A 2 mm steel cable lifts the squeegee of our floor-scrubbing robot. I need the bracket that carries its sheave, 200 a year.

Take as datum the point on the aluminium base plate's top face right under the sheave's axis. The axis runs across the robot, 26 mm up. The sheave is 42 mm wide and 42 mm over its rims, and turns on a 10 mm pin. The cable comes in level from the front over the top, and leaves straight down behind the sheave, through an opening in the plate that begins 14 mm behind the axis.

If the lift stalls, the cable pulls with 800 N. With the squeegee down it hangs slack and must not climb out of the groove; we stock 4 x 50 mm spring pins that could bar its way. The place is damp, and the plate belongs to a welded chassis.

Two cheeks must hold the pin, and something must close the groove. A U of 3 mm 5052, laser-cut and bent, does both and welds straight to the aluminium plate. It is 42.8 mm wide inside, which gives the sheave 0.8 mm of play. The second bend needs a gooseneck punch to clear the first cheek.

The foot reaches only 12 mm behind the axis, 2 mm short of the cable's opening. Above it the cheeks widen to 23 mm at the rear. There they take the spring pin in 4 mm holes, 23.5 mm from the axis, up and back at 45°, over the middle of the wrap. That leaves 0.5 mm to the rims, too little for a 2 mm cable.

The pull forward puts 400 N on each cheek, 26 mm up: 10.4 N m on a section of 24 x 3 mm, or 36 MPa. The pull down presses each cheek with another 400 N, or 6 MPa, which makes 42 at the front edge. Annealed 5052 beside a weld still yields at about 90.

The model, in build123d:

```python
"""Sheave bracket."""

import math
from build123d import *

CUT, KEEP = Mode.SUBTRACT, Mode.INTERSECT
BASE_Z = (160, 164)
END_PLAY = 0.8  # takes up the scatter of a bent fork's width
PIN_D = 10
FORK = 42 + END_PLAY
SHEAVE_AT = (-284, 190)
SHEAVE_RIM = 42
KEEPER_D = 4
KEEPER_GAP = 0.5
KEEPER_TURN = 135


def across(axis, at):
    """The sketch plane across an axis. Its coordinates are (y, z) for x, (x, z) for y and (x, y) for z."""
    if isinstance(axis, Plane):
        return axis.offset(at)
    return {"x": Plane.YZ.offset(at), "y": Plane.XZ.offset(-at), "z": Plane.XY.offset(at)}[axis]


def outline(corners):
    """A face through corners (u, v) or (u, v, radius)."""
    edges, ends = [], []
    for before, corner, after in zip([corners[-1], *corners], corners, [*corners[1:], corners[0]]):
        at = Vector(*corner[:2])
        a, b = ((Vector(*p[:2]) - at).normalized() for p in (before, after))
        radius, half = corner[2] if len(corner) > 2 else 0, math.radians(a.get_angle(b)) / 2
        ends.append([at + way * radius / math.tan(half) for way in (a, b)])
        if radius:
            edges.append(Edge.make_three_point_arc(ends[-1][0], at + (a + b).normalized() * radius * (1 / math.sin(half) - 1), ends[-1][1]))
    edges += [Edge.make_line(p[1], q[0]) for p, q in zip(ends, [*ends[1:], ends[0]]) if (p[1] - q[0]).length > 1e-5]
    return Face(Wire.combine(edges)[0])


def mirrored(half):
    """The corners of a symmetric outline, from those of its right half."""
    return [*half, *[(-c[0], *c[1:]) for c in reversed(half) if abs(c[0]) > 1e-6]]


def circle_of(count, diameter, first=0, about=(0, 0)):
    turns = [math.radians(first + 360 * k / count) for k in range(count)]
    return [(about[0] + diameter / 2 * math.cos(t), about[1] + diameter / 2 * math.sin(t)) for t in turns]


def prism(axis, corners, start, end, mode=Mode.ADD):
    """Extrudes an outline along an axis."""
    face = outline(corners) if isinstance(corners, list) else corners
    return extrude(across(axis, min(start, end)) * face, abs(end - start), dir=axis.z_dir if isinstance(axis, Plane) else [axis == k for k in "xyz"], mode=mode)


def rods(axis, spots, diameter, start, end, mode=Mode.ADD):
    return prism(axis, Sketch([Pos(*spot) * Face(Wire.make_circle(diameter / 2)) for spot in spots]), start, end, mode)


def holes(axis, spots, diameter, start=-700, end=700):
    return rods(axis, spots, diameter, start, end, CUT)


def shifted(path, by, closed=False):
    """A path moved to its left, with mitred corners."""
    points, out = [Vector(*p[:2]) for p in path], []
    for k, p in enumerate(points):
        legs = [(points[(i + 1) % len(points)] - points[i]).normalized() for i in (k - 1, k) if closed or 0 <= i < len(points) - 1]
        a, b = (Vector(-leg.Y, leg.X) for leg in (legs[0], legs[-1]))
        q = p + (a + b) * by / (1 + a.dot(b))
        radius = path[k][2] if len(path[k]) > 2 else 0
        out.append((q.X, q.Y, radius and radius - math.copysign(1, legs[0].cross(legs[-1]).Z) * by))
    return out


def folded(axis, path, thick, start, end, inside=1.5):
    """Extrudes bent sheet that lies to the left of a path; the inside radius is given in thicknesses."""
    middle = [(u, v, (inside + 0.5) * thick * (0 < k < len(path) - 1)) for k, (u, v, _) in enumerate(shifted(path, thick / 2))]
    return prism(axis, shifted(middle, -thick / 2) + shifted(middle, thick / 2)[::-1], start, end)


def clevis(pin_z, half, cheek=None):
    """An upright fork of 3 mm sheet, with its pin along x."""
    cheek = cheek or mirrored([(half, -1), (half, pin_z + 12, 8)])
    top = max(corner[1] for corner in cheek)
    folded("y", [(-FORK / 2 - 3, top), (-FORK / 2 - 3, 0), (FORK / 2 + 3, 0), (FORK / 2 + 3, top)], 3, -half, half)
    prism("x", cheek, -30, 30, KEEP)
    holes("x", [(0, pin_z)], PIN_D + 0.2)


SHEAVE_HIGH = SHEAVE_AT[1] - BASE_Z[1]
KEEPER_AT = circle_of(1, SHEAVE_RIM + 2 * KEEPER_GAP + KEEPER_D, KEEPER_TURN, (0, SHEAVE_HIGH))[0]

half, ear = 12, 23
top = SHEAVE_HIGH + ear
with BuildPart() as bracket:
    clevis(SHEAVE_HIGH, ear, [(half, -1), (half, top, 20), (-ear, top, 6), (-ear, SHEAVE_HIGH, 6), (-half, 16, 6), (-half, -1)])
    holes("x", [KEEPER_AT], KEEPER_D)

result = bracket.part
```
